This knob sits in the face of a baby's toy robot and turns endlessly, with clicks. Measure from its axis, and in Z outward from the face.

It lies in a round cup of 36.6 mm bore whose rim is at Z 9. A bearing on the axis, 7.35 mm at the back and 7.6 at the front, runs from Z -2 to 4.5. Behind the wall a click wheel is fixed to the knob. The wheel's socket is 7.2 mm across with flats 5.6 apart, and fills Z -2.2 to -6.4. A 2.6 mm tapping screw comes through the wheel from behind, with 6.4 mm for the knob, 2.1 of them its point.

A one-year-old must be able to turn it against 20 N·mm with fingertips. The standards add a 90 N pull outward and a fall of the 400 g toy from 850 mm. Keep below Z 22, and leave no gap at the rim for a finger. We need 100,000 a year.

Fingertips need something to push against, so a bar about 10 mm wide crosses the dome and stands about 5 mm above it, up to Z 18.5. The dome's edge ends just above the cup's rim. The skirt is 35.6 mm across at its foot, which leaves 0.5 mm all round, far too little for a finger.

The knob is a hollow ABS moulding with a 1.8 mm wall that follows dome and bar, so the bar does not leave a sink mark, except over the hub.

A hub on the axis is the journal. It is 7 mm at its end and slightly wider toward the dome, like its bearing. Two flats on the last 4.2 mm carry the torque into the click wheel, and the screw only holds it on. A 90 N pull shears the 4.3 mm of full thread with 90 / (π × 2.6 × 4.3) = 2.6 MPa. The pilot hole goes 20 mm deep and cores most of the hub. The last 4.9 mm below the bar's top stay solid, though, and there the hub fills the bar's hollow from side to side. Against a 1.8 mm wall this will leave a shallow sink mark in the middle of the bar, so the mould needs a matt texture there to mask it.

CAD program (CadQuery, mm):

```python
"""Red cheek."""

from math import radians, sqrt, tan
import cadquery as cq

WALL = 2.0
THIN = 1.8
RIB_DRAFT = 0.6
PIN_DRAFT = 0.55
PILOT = 2.1
KEY_D = 7.0
KEY_FLATS = 5.4
KEY_L = 4.2
HUB_PILOT = 20
PANEL = 20  # the face's height in the robot's head, where INSIDE and CUP_TOP are counted too; the knob's own Z is 0 there
INSIDE = PANEL - WALL
CHEEK_R = 17.8
CHEEK_GAP = 0.2
CUP_TOP = 29
BAR_ANGLE = 45
BAR_W = 11


def slope(angle):
    return tan(radians(angle))


def post(d, tip, root, draft=RIB_DRAFT):
    """A round boss, or the hole that a core pin leaves: d across at the tip, wider toward the root."""
    length = abs(tip - root)
    way = cq.Vector(0, 0, 1 if root > tip else -1)
    pin = cq.Solid.makeCone(d / 2, d / 2 + length * slope(draft), length, cq.Vector(0, 0, tip), way)
    return cq.Workplane(obj=pin)


def pilot(mouth, end):
    """A hole for a tapping screw, which narrows from its mouth."""
    return post(PILOT - 2 * abs(end - mouth) * slope(PIN_DRAFT), end, mouth, PIN_DRAFT)


def crown(top, radius):
    """The ball that cuts a part down to a shallow dome."""
    return cq.Workplane("XZ", origin=(0, 0, top - radius)).sphere(radius)


CHEEK_RIM = CUP_TOP - PANEL + 0.8
CHEEK_HUB_END = INSIDE - 0.2 - KEY_L - PANEL


def red_cheek_cap(inset=0.0):
    r = CHEEK_R - 0.4 - inset
    y = BAR_W / 2 - inset
    x = sqrt(r**2 - y**2)
    plan = (
        cq.Sketch()
        .segment((-x, -y), (x, -y))
        .arc((x, -y), (r, 0.0), (x, y))
        .segment((x, y), (-x, y))
        .arc((-x, y), (-r, 0.0), (-x, -y))
        .assemble()
        .vertices()
        .fillet(3 - inset * 0.8)
    )
    root = CHEEK_RIM - 2.5 - inset
    bar = (
        cq.Workplane("XY", origin=(0, 0, root))
        .placeSketch(plan)
        .extrude(20 - root, taper=3)
        .intersect(crown(18.5 - inset, 42 - inset))
        .faces(">Z")
        .edges()
        .fillet(2 - inset * 0.8)
    )
    cap = (
        post(2 * (CHEEK_R - inset) - 0.3, 15, CHEEK_GAP - inset / 2)
        .intersect(crown(CHEEK_RIM + 3.4 - inset, 48 - inset))
        .faces(">Z")
        .edges()
        .fillet(1.2 - inset * 0.4)
    )
    return cap.union(bar.rotate((0, 0, 0), (0, 0, 1), BAR_ANGLE))


def keyed_hub(part, end, root):
    """Adds a knob's journal, with the two flats and the pilot for its wheel."""
    part = part.union(post(KEY_D, end, root))
    high = KEY_L + 0.1 + 1
    more = 2 * high * slope(RIB_DRAFT)
    deep = KEY_D - KEY_FLATS / 2
    for way in (-1, 1):
        flat = (
            cq.Workplane("XY", origin=(0, way * (KEY_D + KEY_FLATS / 2) / 2, end - 1))
            .rect(KEY_D + more, deep + more)
            .extrude(high, taper=RIB_DRAFT)
        )
        part = part.cut(flat)
    return part.cut(pilot(end, min(end + HUB_PILOT, root - THIN)))


def make_red_cheek():
    knob = red_cheek_cap().cut(red_cheek_cap(THIN))
    return keyed_hub(knob, CHEEK_HUB_END, 17.2)


result = make_red_cheek()
```
